This corner block houses a clamp that hooks a welding head onto its guide ring. Datum: roller shaft axis at the block's ring-side face; x toward the ring, y round the pipe, z outward.

- Plunger at x -15: 14 mm shank; 22 mm head, 12 high, top at z 33. A 21 mm spring, 38 long, pushes the head outward with 200 N.
- Pressed-in 10 mm axle at z -46.9, toward the ring. It drops 8 mm, then turns 90° toward +y. Its load, on two bearings 15 mm across and 5 wide that roll under the ring's rail, acts 23.5 or 46.5 mm from the plunger.
- Lever from the head toward +y at z 27: 8 mm bolt to y 14, then 4 mm neck. Pushed in 4.5 mm, it follows the hook; released, it must lock it with 1 mm give.
- Cylinder, 30 × 40, on z 36: M3 at (-25, 15), (-5, -15).
- Tie to the head's frame, 21.5 × 11, on the ring-side face; two M5 bolts at y -32.25 and -21.75, z 29.5.
- Pipe skin: z -64.9.

200 a year.

At 46.5 mm reach the hook tips the plunger with 200 × 46.5 = 9.3 N m. So the block guides it twice: the head in a 22 mm bore, the shank in a 14 mm bore below. These lie about 55 mm apart, which keeps the side force near 170 N. A body 30 mm thick leaves 4 mm of wall beside the larger bore.

The nose narrows to 20 mm and ends 9 mm over the pipe. A 10.2 mm notch keeps the raised axle square; a quarter cut away lets it swing once it is down, and a flare leads it back. A hole tapped M5 in line with the axle lets it be driven out with a 4 mm drift; a screw then shuts it.

The keyhole is 8.2 mm wide and long enough for 1 mm of give. A 5 mm gate passes only the neck, down and round to the outer face. An ear carries the tie in a pocket 1 mm deep. It is milled from 6061, as all these cuts are open to a cutter.

The model, in build123d:

```python
"""Wide block."""

from build123d import *

REAR, FRONT = Vector(1, 0, 0), Vector(-1, 0, 0)
AHEAD, BEHIND = Vector(0, 1, 0), Vector(0, -1, 0)
UP, DOWN = Vector(0, 0, 1), Vector(0, 0, -1)
HIGH = (Align.CENTER, Align.CENTER, Align.MAX)
PITCH = {3: 0.5, 4: 0.7, 5: 0.8, 6: 1, 8: 1.25, 10: 1.5, 12: 1.5}
CLEAR = {3: 3.4, 4: 4.5, 5: 5.5, 6: 6.6}
HEAD_ROOM = {3: 6, 4: 7.5, 5: 9.5, 6: 11}
LEAD_IN = 0.3
BEARINGS = {"6800": (10, 19, 5, 12.9), "688": (8, 16, 5, 10.6), "696": (6, 15, 5, 8.9), "683": (3, 7, 3, 4.3)}
PIPE_R = 457.2
TUBE = 25.4
RAIL_T = 6
RAIL_IN = PIPE_R + TUBE + 0.15
RAIL_OUT = RAIL_IN + RAIL_T
BAND_T = 7
ROLLER_SEAT = RAIL_OUT + BAND_T - 2.65  # where the rollers' crests lie when their flanks wedge
DRIVE_R = 29
BLOCK_T = 30
WIDE_W = 42
BLOCK_TOP = 36
EAR_Y = -39.5
EAR_Z = 22
BLOCK_FOOT_R, NOSE_DROP, NOSE_W = PIPE_R + 24, 15, 20
TIE_AT, TIE_SPAN, TIE_D, TIE_SUNK, PILOT, PILOT_PLAY = (-27, 29.5), 10.5, 11, 2, 1, 0.1  # each end of a tie sits in a pocket
TIE_BOLTS = [(TIE_AT[0] + s * TIE_SPAN / 2, TIE_AT[1]) for s in (-1, 1)]
CYLINDER_BOLTS = [(-10, 15), (10, -15)]
PLUNGER_D = 14
PLUNGER_HEAD = 12
PLUNGER_SUNK = 3
SPRING_BORE = 22
CLAMP_STROKE = 8
CLAMP_FITTED = 38
SPRING_FLOOR = BLOCK_TOP - PLUNGER_SUNK - PLUNGER_HEAD - CLAMP_FITTED
AXLE_D = 10
AXLE_PLAY = 0.1
NOTCH_UP = 7
NOTCH_WALL = 4
LAND_DOWN = 2.7
FLARE = 1
HOOK_R = RAIL_IN - BEARINGS["696"][1] / 2
LEVER_Z = BLOCK_TOP - PLUNGER_SUNK - PLUNGER_HEAD / 2
KEYHOLE_W, KEYHOLE_Z, GATE_W, GATE_Z, GATE_FLOOR = 8.2, (LEVER_Z - 0.9, LEVER_Z + 2.1), 5, LEVER_Z - CLAMP_STROKE, 7


def frame(origin, z_dir, x_dir=None):
    return Plane(origin=origin, z_dir=z_dir, x_dir=x_dir).location


def middle(span):
    return (span[0] + span[1]) / 2


def length(span):
    return span[1] - span[0]


def drill(points, out, d, depth):
    """Holes into the face that looks toward out."""
    with Locations(*[frame(p, out) for p in points]):
        Cylinder(d / 2, depth, align=HIGH, mode=Mode.SUBTRACT)


def tap(points, out, size, depth):
    """Blind threads, drilled three pitches deeper. A thread that goes through is drawn by drill."""
    drill(points, out, size, depth)
    drill(points, out, size - PITCH[size], depth + 3 * PITCH[size])


def counterbore(points, out, size, sunk, depth):
    drill(points, out, CLEAR[size], depth)
    drill(points, out, HEAD_ROOM[size], sunk)


def mouth(points, out, d, width):
    with Locations(*[frame(p, out) for p in points]):
        Cone(d / 2, d / 2 + width, width, align=HIGH, mode=Mode.SUBTRACT)


def seat(points, out, d, depth):
    """A fitting bore with its lead-in."""
    drill(points, out, d, depth)
    mouth(points, out, d, LEAD_IN)


def panel(xs, ys, radius=0):
    with BuildSketch(mode=Mode.PRIVATE) as sketch:
        with Locations((middle(xs), middle(ys))):
            RectangleRounded(length(xs), length(ys), radius) if radius else Rectangle(length(xs), length(ys))
    return sketch.sketch


def outline(points, radius=0):
    with BuildSketch(mode=Mode.PRIVATE) as sketch:
        Polygon(*points, align=None)
        if radius:
            fillet(sketch.vertices(), radius)
    return sketch.sketch


def stadium(span, width):
    with BuildSketch(mode=Mode.PRIVATE) as sketch:
        SlotCenterToCenter(span, width)
    return sketch.sketch


def raise_up(sketch, start, end, plane=Plane.XY, mode=Mode.ADD):
    """Extrudes a sketch between two heights over a plane."""
    extrude(plane.offset(start) * sketch, amount=end - start, dir=plane.z_dir, mode=mode)


def tie_frame(block, x):
    """On a tie's middle line, so far from its block; z toward the frame."""
    return block * frame((x, *TIE_AT), REAR, AHEAD)


WIDE_AXIS_R = ROLLER_SEAT + DRIVE_R
ACROSS = Plane(origin=(0, 0, 0), x_dir=REAR, z_dir=BEHIND)  # sketches in x and z, raised toward -y


def nose_cuts(axis_r):
    """Plans and heights of the quarter that a hook swings through, of the relief for its bearings and of its notch; and the line along the tip of the flare's chamfer."""
    centre, half, axle = -BLOCK_T / 2, AXLE_D / 2 + AXLE_PLAY, HOOK_R - axis_r
    cuts = {"quarter": (panel((centre - half, BLOCK_T), (-half, WIDE_W), half), axle - LAND_DOWN),
            "relief": (panel((centre + half, BLOCK_T), (half + NOTCH_WALL, WIDE_W), half), axle),
            "notch": (panel((centre - half, BLOCK_T), (-half, half), half - AXLE_PLAY), axle + NOTCH_UP)}
    return cuts, [Vector(x, half - 1, axle - LAND_DOWN + FLARE + 1) for x in (1, centre + 1.5)]


def slot_between(start, end, width):
    with BuildSketch(mode=Mode.PRIVATE) as sketch:
        SlotCenterPoint((Vector(start) + Vector(end)) / 2, end, width)
    return sketch.sketch


def keyhole():
    """In x and z."""
    return slot_between(*[(-BLOCK_T / 2, z) for z in KEYHOLE_Z], KEYHOLE_W)


def gate_runs():
    """The ends of the gate's two runs in the block's side, in x and z, and of its run in the outer face, in y and z."""
    corner = (-BLOCK_T / 2, GATE_Z)
    return [((-BLOCK_T / 2, LEVER_Z), corner), (corner, (-BLOCK_T, GATE_Z))], ((0, GATE_Z), (GATE_FLOOR + GATE_W, GATE_Z))


def drift_hole(axis_r):
    """In line with the hook's axle, to drive it out; a screw shuts it."""
    return -BLOCK_T, 0, HOOK_R - axis_r


def clamp_block(side, axis_r):
    """The cheeks of its nose stop the hook under the rail and aside; a flare leads the rising axle into the notch that keeps it square."""
    axle, centre, nose = HOOK_R - axis_r, -BLOCK_T / 2, BLOCK_FOOT_R - axis_r - NOSE_DROP
    cuts, (start, end) = nose_cuts(axis_r)
    raise_up(side, -BLOCK_T, 0, Plane.YZ)
    for plan, height in cuts.values():
        raise_up(plan, nose, height, mode=Mode.SUBTRACT)
    raise_up(outline([(end.Y, end.Z), (end.Y, axle - LAND_DOWN), (end.Y + FLARE + 1, axle - LAND_DOWN)]), end.X, start.X, Plane.YZ, Mode.SUBTRACT)
    mouth([(end.X, end.Y, axle - LAND_DOWN)], DOWN, 2, FLARE)
    seat([(centre, 0, BLOCK_TOP)], UP, SPRING_BORE, BLOCK_TOP - SPRING_FLOOR)
    drill([(centre, 0, SPRING_FLOOR)], UP, PLUNGER_D, SPRING_FLOOR - nose)
    tap([(centre + x, y, BLOCK_TOP) for x, y in CYLINDER_BOLTS], UP, 3, 7)
    drill([drift_hole(axis_r)], FRONT, 5, BLOCK_T / 2)
    in_side, in_face = gate_runs()
    for cut in (keyhole(), *[slot_between(*run, GATE_W) for run in in_side]):
        raise_up(cut, -WIDE_W, -GATE_FLOOR, ACROSS, Mode.SUBTRACT)
    raise_up(slot_between(*in_face, GATE_W), -BLOCK_T, centre - GATE_FLOOR, Plane.YZ, Mode.SUBTRACT)


half, shoulder, nose = WIDE_W / 2, BLOCK_FOOT_R - WIDE_AXIS_R + 24, BLOCK_FOOT_R - WIDE_AXIS_R - NOSE_DROP
side = outline([(half, BLOCK_TOP), (EAR_Y, BLOCK_TOP), (EAR_Y, EAR_Z), (-half, EAR_Z - 10), (-half, shoulder), (-NOSE_W / 2, nose), (NOSE_W / 2, nose), (half, shoulder)])
with BuildSketch(mode=Mode.PRIVATE) as rounded:
    add(side)
    fillet(rounded.vertices().filter_by_position(Axis.Y, EAR_Z - 11, EAR_Z - 9), 6)
    fillet(rounded.vertices().filter_by_position(Axis.Y, EAR_Z, BLOCK_TOP), 2)
with BuildPart() as block:
    clamp_block(rounded.sketch, WIDE_AXIS_R)
    raise_up(stadium(TIE_SPAN, TIE_D + PILOT_PLAY), -PILOT, 0, Plane(tie_frame(Pos(), 0)), Mode.SUBTRACT)
    counterbore([(-BLOCK_T, *at) for at in TIE_BOLTS], FRONT, 5, TIE_SUNK, BLOCK_T)

result = block.part
```
